Each of a drone's eight motor controllers needs a closed housing that also carries its heat away; that makes 960 a year. The housing stands on a flat plate, 48 mm wide, on the arm. Take x from the motor's axis and z from the tube's axis: the plate's face is at z 27, with 3.4 mm holes at x -183 and -78, y ±19.5. The circuit board is 87 x 38 mm, from x -175 to -88, with its top at z 40.6. Its heat spreader, 83 x 32 mm, must touch the housing at z 46. A motor socket, 22.4 x 11.4 mm, lies 0.3 mm over the plate and comes out at x -72, next to the spinning motor. A second socket, 24 x 13 mm, for the arm's loom, goes down from the board through the plate, centred at x -163, y 0. The controller carries 39 A in hover, at 51.8 V, in the rotor's wash and in rain.

Heat leaves through the roof, so the cover is the heat sink and must be solid metal above the spreader. I mill it from 6061, which conducts well, instead of casting it: 960 a year doesn't need a die, and the pocket's floor must be flat.

It is 116 x 48 x 23 mm. The inside has two steps. A room 44 mm wide takes the board up to z 42, and a narrower one, 36 mm wide, ends at z 46 against the spreader. The roof is 4 mm thick there. Five grooves, 2 mm deep and open toward the motor, give the wash more surface and still leave 2 mm.

The end walls are 10 and 12 mm thick, which makes room for four M3 threads from below, outside the sealed space. A tunnel of 23 x 12 mm lets the motor socket through with 0.3 mm all round for sealant. Inside corners of 6.5 mm suit a 12 mm cutter. A shallow groove runs along each flank.

The model, in FreeCAD:

```python
"""Controller cover. The controller's heat sink; its rim and both sockets are sealed with silicone."""

import math
import FreeCAD as App
import Part
from FreeCAD import Vector

CORNER = 6.5  # inside corners of milled outlines
TUBE_D = 50
PLATE_T = 2
ESC_FROM, ESC_TO, ESC_W, ESC_TOP = -188, -72, 48, 50
ESC_FLOOR = TUBE_D / 2 + PLATE_T
ESC_SCREWS = [(x, y) for x in (-183, -78) for y in (-19.5, 19.5)]
ESC_BEVEL, ESC_BACK, ESC_DROP, ESC_SLOPE = 5, 8, 8, 30
ESC_SEAM_Z, ESC_SEAM_W, ESC_SEAM_DEPTH = 39, 1.5, 0.5  # a groove along each flank
ESC_ROOMS = ((-178, -84, 44, 42), (-175, -88, 36, 46))  # from, to, width, ceiling
ESC_TUNNEL_W, ESC_TUNNEL_H, ESC_THREAD = 23, 12, 7
FIN_FROM, FIN_PITCH, FIN_GROOVE, FIN_DEPTH, FIN_COUNT = -150, 6, 3, 2, 5
ESC_CREST = ESC_TO - ESC_DROP / math.tan(math.radians(ESC_SLOPE))


def prism(points, direction):
    return Part.Face(Part.makePolygon(points + points[:1])).extrude(direction)


side = ESC_W / 2
section = [(-side, ESC_FLOOR), (side, ESC_FLOOR), (side, ESC_TOP - ESC_BEVEL), (side - ESC_BEVEL, ESC_TOP), (ESC_BEVEL - side, ESC_TOP), (-side, ESC_TOP - ESC_BEVEL)]
cover = prism([Vector(ESC_FROM, y, z) for y, z in section], Vector(ESC_TO - ESC_FROM, 0, 0))
profile = [(ESC_FROM, ESC_FLOOR), (ESC_TO, ESC_FLOOR), (ESC_TO, ESC_TOP - ESC_DROP), (ESC_CREST, ESC_TOP), (ESC_FROM + ESC_BACK, ESC_TOP), (ESC_FROM, ESC_TOP - ESC_BACK)]
cover = cover.common(prism([Vector(x, -side, z) for x, z in profile], Vector(0, ESC_W, 0)))

for i in range(FIN_COUNT):
    y = (i - (FIN_COUNT - 1) / 2) * FIN_PITCH
    groove = Part.makeBox(ESC_TO - FIN_FROM, FIN_GROOVE, FIN_DEPTH, Vector(FIN_FROM, y - FIN_GROOVE / 2, ESC_TOP - FIN_DEPTH))
    groove_end = Part.makeCylinder(FIN_GROOVE / 2, FIN_DEPTH, Vector(FIN_FROM, y, ESC_TOP - FIN_DEPTH))
    cover = cover.cut(groove.fuse(groove_end).removeSplitter())

for y in (-side, side):
    cover = cover.cut(Part.makeBox(ESC_TO - ESC_FROM, 2 * ESC_SEAM_DEPTH, ESC_SEAM_W, Vector(ESC_FROM, y - ESC_SEAM_DEPTH, ESC_SEAM_Z - ESC_SEAM_W / 2)))

for start, end, width, ceiling in ESC_ROOMS:
    room = Part.makeBox(end - start, width, ceiling - ESC_FLOOR, Vector(start, -width / 2, ESC_FLOOR))
    room = room.makeFillet(CORNER, [e for e in room.Edges if e.BoundBox.ZLength > 1])
    cover = cover.cut(room)

cover = cover.cut(Part.makeBox(ESC_W, ESC_TUNNEL_W, ESC_TUNNEL_H, Vector(ESC_TO - ESC_W / 2, -ESC_TUNNEL_W / 2, ESC_FLOOR)))

for x, y in ESC_SCREWS:
    cover = cover.cut(Part.makeCylinder(3 / 2, ESC_THREAD, Vector(x, y, ESC_FLOOR)))

result = cover.removeSplitter()
Part.show(result)
```
